Rear wing of a model buggy: part of its looks, a little downforce, and the first thing to hit the ground when the car rolls over. In mm: x rearward from the front axle, y from the middle, z above ground.

- Stay: two flat pads, top at z 63.5, with M2 screws from above at (203, ±7.1) under a shared washer, 10.4 mm wide at each screw
- Shock studs and nuts ahead: nuts end at x 187.4; studs at y ±22, z 64 to 66.5, end at x 189
- Rear tyres at full bump: up to z 66, outside y ±55, as far back as x 208
- Keep below z 105 and ahead of x 260
- Air load under 1 N at 25 km/h; must flex in a roll-over and spring back
- 0 to 40 °C, sun, grit
- 30,000 a year

A wing that meets the ground should bend, not break, so it is a single skin of 1 mm polycarbonate, vacuum formed.

The shape is an open tray. Its floor lies at z 61.5, under the shock studs, and starts just behind their nuts. The middle is raised to give the stay a flat seat at z 63.5, and that step also stiffens the floor where the screws pull.

The sides start 42.5 mm from the middle and flare to 55.6 at z 74.7, so they pass inside and above the tyres at full bump. From there to the top they lean out 3 degrees, enough draft to leave the mould. Edges are blended by 4 mm so that the sheet doesn't thin too much in the corners.

The curved rear wall is routed off at z 81.5 in the middle as a lip, and the side plates stand to z 92.8. Two 2.5 mm holes leave the M2 screws some play.

CAD program (FreeCAD, mm):

```python
"""Wing."""

import math

import FreeCAD as App
import Part
from FreeCAD import Vector

WING_HOLE = 2.5
WING_SKIN, WING_FRONT, WING_PAD_Z, WING_SCREW = 1, 187.5, 64.5, (203, 7.1)
WING_LEVELS = [(61.5, 42.5, 223, 216.7), (74.7, 55.6, 231.8, 226.6), (94, 56.6, 233.4, 227.6)]
WING_BLEND, WING_TOP, WING_LIP, WING_CORNER = 4, 92.8, [(47, 81.5), (53.5, 87)], (198.4, 87)


def both(half):
    """A half outline (a, b) with its mirror image (a, -b)."""
    return [*half, *[(a, -b) for a, b in reversed(half) if b]]


def across(half):
    """A half outline (a, b) with its mirror image (-a, b)."""
    return [*half, *[(-a, b) for a, b in reversed(half) if a]]


def prism(points, direction):
    """The closed polygon through the points, extruded along the direction."""
    return Part.Face(Part.makePolygon([*points, points[0]])).extrude(direction)


def wedge(inset, shrink, z):
    """The wedge outline at height z, with its sides moved in by shrink and its tip rounded."""
    front, tip = WING_FRONT - 9, 202.4 - inset
    angle = math.atan2(11 - inset, tip - front)
    centre = tip - 1.8 / math.sin(angle)
    radius = 1.8 - shrink
    x, y = centre + radius * math.sin(angle), radius * math.cos(angle)
    outline = both([(front, y + (x - front) * math.tan(angle)), (x, y)])
    a, b, c, d = [Vector(px, py, z) for px, py in outline]
    return Part.Wire([
        Part.LineSegment(a, b).toShape(),
        Part.Arc(b, Vector(centre + radius, 0, z), c).toShape(),
        Part.LineSegment(c, d).toShape(),
        Part.LineSegment(d, a).toShape(),
    ])


def wing_form(inset):
    """The solid shape that the wing encloses, inset from its underside."""
    levels = []
    for k, (z, half, rear, middle) in enumerate(WING_LEVELS):
        half, rear, middle, z = half - inset, rear - inset, middle - inset, z + inset * (1, 0.4, 1)[k]
        front = WING_FRONT - 4 - inset
        a, b = Vector(rear, -half, z), Vector(front, -half, z)
        c, d = Vector(front, half, z), Vector(rear, half, z)
        levels.append(Part.Wire([
            Part.LineSegment(a, b).toShape(),
            Part.LineSegment(b, c).toShape(),
            Part.LineSegment(c, d).toShape(),
            Part.Arc(d, Vector(middle, 0, z), a).toShape(),
        ]))
    form = Part.makeLoft(levels, True, True)
    edges = [e for e in form.Edges if e.CenterOfMass.x > WING_FRONT and e.CenterOfMass.z < WING_TOP]
    form = form.makeFillet(WING_BLEND - inset, edges)

    pad = WING_PAD_Z - WING_SKIN + inset
    ridge = prism(
        [Vector(WING_FRONT - 6, y, z) for y, z in across([(10.7 + inset / 3, pad), (18 + inset / 3, pad - 2.7)])],
        Vector(50, 0, 0),
    )
    shrink = 1.8 * math.tan(math.radians(40))
    pocket = Part.makeLoft([wedge(inset, 0, pad + 0.5), wedge(inset, shrink, pad + 0.5 - 1.8)], True, True)
    return form.cut(ridge.cut(pocket))


(y0, z0), (y1, z1) = WING_LIP

profile = prism(
    [
        Vector(x, -60, z)
        for x, z in [
            (WING_FRONT, 50),
            (WING_FRONT, WING_CORNER[1]),
            (WING_CORNER[0], WING_TOP),
            (240, WING_TOP),
            (240, 50),
        ]
    ],
    Vector(0, 120, 0),
)
lip = prism(
    [Vector(220, y, z) for y, z in across([(y0, z0), (y1, z1), (y1, 95)])],
    Vector(20, 0, 0),
)
screws = [Part.makeCylinder(WING_HOLE / 2, 12, Vector(x, y, 55)) for x, y in both([WING_SCREW])]

result = wing_form(0).common(profile).cut(lip).cut(wing_form(WING_SKIN)).cut(screws)
Part.show(result)
```
